- This is a front corner upright of a glazed robot cell. It holds the roof, a door and the front edge of a side window.
- Heights from the floor: deck 550 mm, underside of the roof sheet 1978 mm. Two 50 mm square beams meet it at the top, at right angles.
- The window is a clear sheet 5 mm thick, from 558 to 1932 mm, lying on the outer side. It must come off from outside.
- The door weighs 20 kg, with its centre 450 mm from the hinges. These sit on the front face at 637 and 1858 mm.
- Someone may lean on the door's free edge, 890 mm out, with 300 N.
- Wiped down with ethanol.
- 40 a year, two in each cell.

Door and leaning person give 20 x 9.81 x 0.45 + 300 x 0.89 = 355 N m. Over hinges 1221 mm apart that is a pull of 291 N. The upper hinge is the farther from its end of the post, 120 mm below the roof, so the post bends by about 30 N m there, or 5 MPa in 50 x 50 x 2 tube. The 50 mm width also lets the top beams meet it flush.

The post is stainless 304, sawn to 1428 mm so that it fills the height from deck to roof.

The window is held by M5 screws from outside. A 2 mm wall gives M5 only two and a half turns of thread, so I drill 7 mm holes for rivet nuts, countersunk to 8 mm to let their heads lie flush under the sheet. Five of them, 323 mm apart from 600 to 1892 mm, cover the window's height. They are drilled in a jig.

CAD program (build123d, mm):

```python
"""Front post."""

from build123d import *

ROOF_SHEET = 1.9
RIVET_HOLE = 7
RIVET_HEAD = 8
HEIGHT = 1980
DECK_Z = 550
TUBE = 50
WALL = 2
TUBE_R = 3
POST_TOP = HEIGHT - ROOF_SHEET
PANE_SCREW_Z = [600 + 323 * k for k in range(5)]
CUT = Mode.SUBTRACT


def rod(d, z0, z1, at=((0, 0),), mode=Mode.ADD):
    """Cylinders along the z of each place."""
    with Locations(*at), Locations((0, 0, (z0 + z1) / 2)):
        Cylinder(d / 2, abs(z1 - z0), mode=mode)


def bore(d, z0, z1, at=((0, 0),)):
    rod(d, z0, z1, at, CUT)


def box_tube(w, h, z0, z1, wall=WALL):
    with BuildSketch(Plane.XY.offset(z0)) as section:
        RectangleRounded(w, h, TUBE_R)
        RectangleRounded(w - 2 * wall, h - 2 * wall, TUBE_R - wall, mode=CUT)
    extrude(section.sketch, z1 - z0)


def facing(point, way):
    """A place whose z points that way."""
    return Plane(point, z_dir=way).location


RIGHT = (1, 0, 0)


def wall_holes(way, out, heights):
    """Places on the middle of a tube's face."""
    return [facing(Vector(way) * out + Vector(0, 0, z), way) for z in heights]


def rivet_holes(places):
    bore(RIVET_HOLE, 0, -WALL, places)
    with Locations(*places):
        Cone(RIVET_HOLE / 2, RIVET_HEAD / 2, (RIVET_HEAD - RIVET_HOLE) / 2, align=(Align.CENTER, Align.CENTER, Align.MAX), mode=CUT)


with BuildPart() as post:
    box_tube(TUBE, TUBE, DECK_Z, POST_TOP)
    rivet_holes(wall_holes(RIGHT, TUBE / 2, PANE_SCREW_Z))

result = post.part
```
